Design the left wall of the vehicle's sheet hood. Lengths are from mid-length of the vehicle, heights from the floor. Corner panels at 45° meet the wall 365 mm ahead and 365 mm behind. Their faces are upright to 395 mm and then lean in 10° to a rim at 572 mm. The hood rests on the skirt at 215 mm, on a strip 12 mm wide. A safety scanner at the front looks out sideways between 258 and 305 mm high, from the front end to 5 mm behind mid-length. Fitters reach the motor electronics through an opening from 22 to 335 mm behind mid-length, between 259 and 552 mm high. It will have its own frame and cover. The hood is lifted off for large repairs. We build 300 a year.

Two large openings in one wall raise the question of splitting it. I keep one sheet, because the crease and the rim then run straight past both openings and there are fewer welds to grind.

It is 1.52 mm DC01, laser-cut flat and given three bends. A 15 mm lip stiffens the rim, the crease at 395 mm starts the lean, and a 13 mm foot at 215 mm spreads the hood's weight on the skirt. The ends are mitred at 22.5° to meet the corner panels edge to edge.

The scanner's slot runs out through the front end, leaving a 43 mm strip below it. Only 17 mm of sheet stands between the slot and the service opening. That narrow post is the weak spot when the panel is handled loose, and it relies on the opening's frame once that is welded in. The service opening crosses the crease, so its cover must be bent to match.

CAD program (FreeCAD, mm):

```python
"""Left panel."""

from math import cos, radians, sin, tan
import FreeCAD as App
import Part
from FreeCAD import Vector

HOOD_T = 1.52
BEND_R = 1.6
LENGTH = 950
CORNER = 110
HALF_L = LENGTH / 2
SIDE_HALF = HALF_L - CORNER
MITRE = tan(radians(22.5))
HOOD_Z = 215
SILL_Z = 258
SLOT_TOP = 305
CREASE_Z = 395
HOOD_TOP = 572
LEAN = 10
HOOD_LIP = 15
HOOD_FOOT = 13
SLOT_END = 5
BAY_Y = 22
BAY_END = 335
BAY_Z = 259
BAY_SLOPE = 160
BAY_HALF = (BAY_END - BAY_Y) / 2


def corner_arc(a, b, c, r):
    """Start, middle and end of the arc of radius r that rounds the corner a-b-c."""
    u, v = (a - b).normalize(), (c - b).normalize()
    half = u.getAngle(v) / 2
    return b + u * (r / tan(half)), b + (u + v).normalize() * (r / sin(half) - r), b + v * (r / tan(half))


def fold(path, t, reach):
    """Bent sheet. path: the outer face's (y, z) section, with the metal on its left, inside every bend; reach: (from, to) along x as a function of the inner face's point."""
    spots = [Vector(0, y, z) for y, z in path]
    ways = [(b - a).normalize() for a, b in zip(spots, spots[1:])]
    lefts = [Vector(0, -w.z, w.y) * t for w in ways]
    start, start_span = spots[0], reach(spots[0] + lefts[0])
    solids = []
    for k in range(len(ways)):
        last = k == len(ways) - 1
        if last:
            end, end_span = spots[-1], reach(spots[-1] + lefts[k])
        else:
            end, mid, onward = corner_arc(spots[k], spots[k + 1], spots[k + 2], BEND_R + t)
            end_span, onward_span = reach(end + lefts[k]), reach(onward + lefts[k + 1])
            bend_span = max(end_span[0], onward_span[0]), min(end_span[1], onward_span[1])
            if abs(end_span[1] - onward_span[1]) < 0.1:
                end_span = onward_span = bend_span
        leg = [
            Vector(start_span[0], start.y, start.z),
            Vector(end_span[0], end.y, end.z),
            Vector(end_span[1], end.y, end.z),
            Vector(start_span[1], start.y, start.z),
        ]
        solids.append(Part.Face(Part.makePolygon(leg + leg[:1])).extrude(lefts[k]))
        if not last:
            inner = end + lefts[k], mid + (lefts[k] + lefts[k + 1]).normalize() * t, onward + lefts[k + 1]
            sector = Part.Face(Part.Wire([
                Part.Arc(end, mid, onward).toShape(),
                Part.makeLine(onward, inner[2]),
                Part.Arc(inner[2], inner[1], inner[0]).toShape(),
                Part.makeLine(inner[0], end),
            ]))
            sector.translate(Vector(bend_span[0], 0, 0))
            solids.append(sector.extrude(Vector(bend_span[1] - bend_span[0], 0, 0)))
            start, start_span = onward, onward_span
    return solids[0].multiFuse(solids[1:]).removeSplitter()


def slope(along, depth=0):
    """(y, z) of a point along the leaning facet from the crease, depth inside the skin."""
    return along * sin(radians(LEAN)) + depth * cos(radians(LEAN)), CREASE_Z + along * cos(radians(LEAN)) - depth * sin(radians(LEAN))


def inset(z):
    return (z - CREASE_Z) * tan(radians(LEAN))


def hood_panel(half):
    """Lip, leaning facet and upright facet, mitred to the neighbours; it goes down to the skirt and ends in a foot."""
    path = [
        (inset(HOOD_TOP) + HOOD_LIP, HOOD_TOP),
        (inset(HOOD_TOP), HOOD_TOP),
        (0, CREASE_Z),
        (0, HOOD_Z),
        (HOOD_FOOT, HOOD_Z),
    ]
    return fold(path, HOOD_T, lambda q: (q.y * MITRE - half, half - q.y * MITRE))


def bay_opening(start):
    section = [(-30, BAY_Z), (40, BAY_Z), slope(BAY_SLOPE, 20), slope(BAY_SLOPE, -20)]
    points = [Vector(start, y, z) for y, z in section]
    return Part.Face(Part.makePolygon(points + points[:1])).extrude(Vector(2 * BAY_HALF, 0, 0))


def make_right_panel():
    panel = hood_panel(SIDE_HALF)
    slot = Part.makeBox(SLOT_END + SIDE_HALF + 1, 3, SLOT_TOP - SILL_Z, Vector(-SIDE_HALF - 1, 0, SILL_Z))
    return panel.cut(slot).cut(bay_opening(BAY_Y))


result = make_right_panel().mirror(Vector(0, 0, 0), Vector(1, 0, 0))
Part.show(result)
```
